- Intermediate shaft in the gear case of a robot's forearm roll axis: it takes torque from one wheel and drives a larger one.
- Datum z = 0 is the case's joint face. Two NJ 205 bearings (25 × 52 × 15) lie at z = −15 to 0 and 68 to 83.
- Input wheel: bore 30.00 mm, z = 5 to 25, with a keyway for an 8 × 7 × 14 key.
- Output wheel: 106 teeth, module 2.5, 25° flanks, shift −0.15, z = 27 to 63, 150 mm away.
- Shaft torque 150 N m lasting, 290 peak, in both directions, at 215 rpm in oil.
- It must be free to grow with heat.
- Teeth can't be ground at the works; 0.16 mm of backlash is allowed in the mesh.
- Needed: 600 a year.

Centre distance and module leave 14 teeth for the pinion. A shift of +0.15 matches the output wheel's −0.15, and the pinion comes out 40.75 mm across. It is cut from the shaft itself: its root circle is 29.5 mm, too small to leave a wall round a 30 mm seat.

The pinion runs from z = 25 to 65, 2 mm past the output wheel at each end. Its lower end face is also the shoulder for the input wheel. That wheel shrinks onto a 30.05 mm seat, with the key as a reserve.

At the peak the teeth push with 18 kN between bearings 83 mm apart. That bends the root section with about 150 MPa, which case-hardened 16MnCr5 bears well.

The journals are 25.01 mm. The upper shoulder stops at z = 67.7, which leaves 0.3 mm for heat. The shaft is turned, hobbed and hardened, and then its seats are ground. Half the backlash is taken off these teeth.

The part in CadQuery (millimetres):

```python
"""Pinion shaft 4."""

import math
import cadquery as cq


def polar(r, angle):
    return r * math.cos(math.radians(angle)), r * math.sin(math.radians(angle))


class Gear:
    """Spur teeth from z0 to z1, measured from the joint face of their gear case."""

    def __init__(self, module, teeth, shift, z0, z1):
        self.module = module
        self.teeth = teeth
        self.shift = shift
        self.z0 = z0
        self.z1 = z1

    @property
    def tip(self):
        return self.module * (self.teeth / 2 + 1 + self.shift)

    @property
    def thinned(self):
        return BACKLASH[self.module] / 2


LIGHT_PRESS = 0.01
END_PLAY = 0.3  # of bearings that float
BACKLASH = {1.5: 0.16, 2.5: 0.16, 4: 0.18}  # in a mesh of that module; half comes off each gear
PRESSURE_ANGLE, SHIFT = 25, 0.15
WHEEL_4A = Gear(1.5, 122, -SHIFT, 5, 25)
PINION_4 = Gear(2.5, 14, SHIFT, 25, 65)
SPAN_4 = 68  # between the outer rings of a shaft's bearings
WHEEL_FIT = (30, 0.05)  # bore, interference: each shrink fit holds three times its torque without the key
SHAFT_BEARING = (25, 52, 15)  # NJ 205 C3: seat and journal take 0.016 of its 0.035 to 0.06 of clearance


def teeth(gear):
    """Involute teeth; one points along +x."""
    pitch_r, pressure = gear.module * gear.teeth / 2, math.radians(PRESSURE_ANGLE)
    base_r, root = pitch_r * math.cos(pressure), gear.tip - 2.25 * gear.module
    thick = gear.module * (math.pi / 2 + 2 * gear.shift * math.tan(pressure)) - gear.thinned

    def half(r):
        roll = math.acos(min(base_r / r, 1))
        return math.degrees(thick / 2 / pitch_r + math.tan(pressure) - pressure - math.tan(roll) + roll)

    foot, step = base_r, 360 / gear.teeth
    middle = 0.6 * foot + 0.4 * gear.tip
    heel = half(foot) + step / 30  # what the hob's round tip leaves on a pinion
    outline = cq.Workplane("XY", origin=(0, 0, gear.z0)).moveTo(*polar(root, heel - step))
    for k in range(gear.teeth):
        angle = k * step
        outline = (
            outline
            .lineTo(*polar(root, angle - heel))
            .lineTo(*polar(foot, angle - half(foot)))
            .threePointArc(polar(middle, angle - half(middle)), polar(gear.tip, angle - half(gear.tip)))
            .threePointArc(polar(gear.tip, angle), polar(gear.tip, angle + half(gear.tip)))
            .threePointArc(polar(middle, angle + half(middle)), polar(foot, angle + half(foot)))
            .lineTo(*polar(root, angle + heel))
        )
    return outline.close().extrude(gear.z1 - gear.z0)


SHAFT_KEY = (8, 7, 14)  # DIN 6885: wide, high, long

pinion, wheel, span = PINION_4, WHEEL_4A, SPAN_4
journal, width = (SHAFT_BEARING[0] + LIGHT_PRESS) / 2, SHAFT_BEARING[2]
seat, shoulder = sum(WHEEL_FIT) / 2, span - END_PLAY

# A journal at each end; the wheel's seat on one side of the pinion.
shaft = (
    cq.Workplane("XY", origin=(0, 0, 1 - width))
    .circle(journal)
    .extrude(span + 2 * (width - 1))
    .faces("<Z or >Z")
    .edges()
    .chamfer(1)
)
wheel_seat = cq.Workplane("XY").circle(seat).extrude(pinion.z0)
collar = cq.Workplane("XY", origin=(0, 0, pinion.z1)).circle(15).extrude(shoulder - pinion.z1)

# The slot for a round-ended key on the +x side of the shaft.
key_width, key_height, key_length = SHAFT_KEY
key_middle = (wheel.z0 + wheel.z1) / 2
key_seat = (
    cq.Workplane("YZ", origin=(WHEEL_FIT[0] / 2 - 0.6 * key_height, 0, key_middle))
    .slot2D(key_length, key_width, 90)
    .extrude(key_height)
)

result = shaft.union(wheel_seat).union(teeth(pinion)).union(collar).cut(key_seat)
```
